- Closes the free end of an aquarium light bar. Users take hold of it to aim the lamp, with about 2 N, so it needs a smooth, rounded end.
- Datum: the cap's mouth, on the bar's mid-plane, z toward the light.
- The bar is 32 mm wide and 9.5 mm thick, with faces of 65 mm radius. Its end lies 12 mm inside the mouth.
- The bar's metal deck is at z = 0.5. A circuit board 15 mm wide, top at z = 1.5, stands 2 mm out of the bar's end and must not lift.
- Beside the board, the bar is open above the deck out to y = ±12.1.
- Silicone seals the joint against fresh and salt splashes.
- The whole head may be 40 mm wide and 15 mm thick.
- 50,000 a year.

With only about 2 N from the hand, a push fit sealed with silicone is enough. The socket takes 12 mm of the bar, tapering from 0.13 mm of clearance at the mouth to none at a shoulder about 0.4 mm high. A groove 3 mm long at the mouth holds the silicone.

The cap is ABS, moulded along the bar's axis with 0.6° of draft and no undercuts, and gated on the rim at the back. It is 35.4 mm wide and 12.9 mm thick at the mouth. The end is a half round in plan with a 2 mm wall, which makes the cap 30 mm long.

Inside, a middle rib ends 0.4 mm above the board and keeps its end down. Two tongues lie over the deck beside the board, each tied to the cap's wall by a rib. They stand 0.8 mm out of the mouth with tapered ends, so they find their way in first.

The model, in FreeCAD:

```python
"""Tip cap. The middle rib keeps the board's end down; the other two tie the tongues to the wall."""

from math import atan2, cos, pi, radians, sin, sqrt, tan

import FreeCAD as App
import Part
from FreeCAD import Vector

BAR_W = 32
BAR_T, CROWN_R, CORNER_R = 9.5, 65, 1
SOCKET_L = 12  # depth in each cap
EDGE_R = 0.3
PLAY = 0.4
DECK_Z = 0.5
BOARD_T = 1.2
BOARD_Z = 0.3
BOARD_TOP = BOARD_Z + BOARD_T
DRAFT = 0.6
SLOPE = tan(radians(DRAFT))
CAP_STEP = 1.7
ROOT_L = 27
TIP_STRAIGHT = 12.5
END_WALL, SHOULDER = 2, 0.3
BEAD_GAP, BEAD_L = 0.5, 3  # groove for sealant in each mouth
KEEPER_T = 1
TONGUE_W, TONGUE_T, TONGUE_Y, TONGUE_OUT, TONGUE_LEAD = 3.8, 1.5, 9.8, 0.8, 15


def oval(x, grow=0):
    """The bar's outline at x, grown all round."""
    # centre of the corner rounding, the same for any growth
    corner_y = BAR_W / 2 - CORNER_R
    crown_drop = CROWN_R - BAR_T / 2
    corner_z = sqrt((CROWN_R - CORNER_R) ** 2 - corner_y ** 2) - crown_drop
    lean = atan2(corner_y, corner_z + crown_drop)
    r = CORNER_R + grow
    (cy, cz), (my, mz), (sy, sz) = [
        (corner_y + r * sin(a), corner_z + r * cos(a))
        for a in (lean, (lean + pi / 2) / 2, pi / 2)
    ]
    top = BAR_T / 2 + grow

    edges = []
    for s in (1, -1):
        crown_start = Vector(x, -s * cy, s * cz)
        crown_end = Vector(x, s * cy, s * cz)
        side_start = Vector(x, s * sy, s * sz)
        side_end = Vector(x, s * sy, -s * sz)
        next_crown = Vector(x, s * cy, -s * cz)
        edges += [
            Part.Arc(crown_start, Vector(x, 0, s * top), crown_end).toShape(),
            Part.Arc(crown_end, Vector(x, s * my, s * mz), side_start).toShape(),
            Part.LineSegment(side_start, side_end).toShape(),
            Part.Arc(side_end, Vector(x, s * my, -s * mz), next_crown).toShape(),
        ]
    return Part.Wire(edges)


def sleeve(grow, length, nose=False):
    """A drafted length of the outline, from a cap's mouth inward; with a nose it ends in a half round."""
    end = oval(length, grow - SLOPE * length)
    body = Part.makeLoft([oval(0, grow), end], True, True)
    if nose:
        half_space = Part.makeBox(2, BAR_W, BAR_W, Vector(length - 1, -BAR_W, -BAR_W / 2))
        half = Part.Face(end).common(half_space).Faces[0]
        body = body.fuse(half.revolve(Vector(length, 0, 0), Vector(0, 0, 1), 180))
    return body


def rectangle(x, y, z, width, height):
    """A rectangle across X, centred on the point."""
    w, h = width / 2, height / 2
    return Part.makePolygon([
        Vector(x, y - w, z - h),
        Vector(x, y + w, z - h),
        Vector(x, y + w, z + h),
        Vector(x, y - w, z + h),
        Vector(x, y - w, z - h),
    ])


def bar(x, y, z, width, height, length, grow):
    """A rectangular bar along X, standing on z at its start and grown all round at its end."""
    mid_z = z + height / 2
    start = rectangle(x, y, mid_z, width, height)
    end = rectangle(x + length, y, mid_z, width + 2 * grow, height + 2 * grow)
    return Part.makeLoft([start, end], True, True)


outside = sleeve(CAP_STEP, TIP_STRAIGHT, nose=True)
pocket = sleeve(-SHOULDER, TIP_STRAIGHT, nose=True)
keeper_ys = [-TONGUE_Y, 0, TONGUE_Y]

groove = sleeve(BEAD_GAP, BEAD_L)
inner_edges = [e for e in groove.Edges if e.CenterOfMass.x > BEAD_L - 0.01]
groove = groove.makeChamfer(EDGE_R, inner_edges)

room = pocket
for y in keeper_ys:
    room = room.cut(bar(SOCKET_L, y, BOARD_TOP + PLAY, KEEPER_T, BAR_T, ROOT_L, SLOPE * ROOT_L))
room = room.fuse(sleeve(SLOPE * SOCKET_L, SOCKET_L)).fuse(groove)

tongue_l = ROOT_L + END_WALL
for side in (1, -1):  # they lie over the deck, each side of the board
    room = room.cut(
        bar(0, side * TONGUE_Y, DECK_Z + EDGE_R, TONGUE_W, TONGUE_T, tongue_l, SLOPE * tongue_l)
    )
cap = outside.cut(room)
lead = TONGUE_OUT * tan(radians(TONGUE_LEAD))
for side in (1, -1):
    cap = cap.fuse(
        bar(0, side * TONGUE_Y, DECK_Z + EDGE_R, TONGUE_W, TONGUE_T, -TONGUE_OUT, -lead)
    )

result = cap.removeSplitter()
Part.show(result)
```
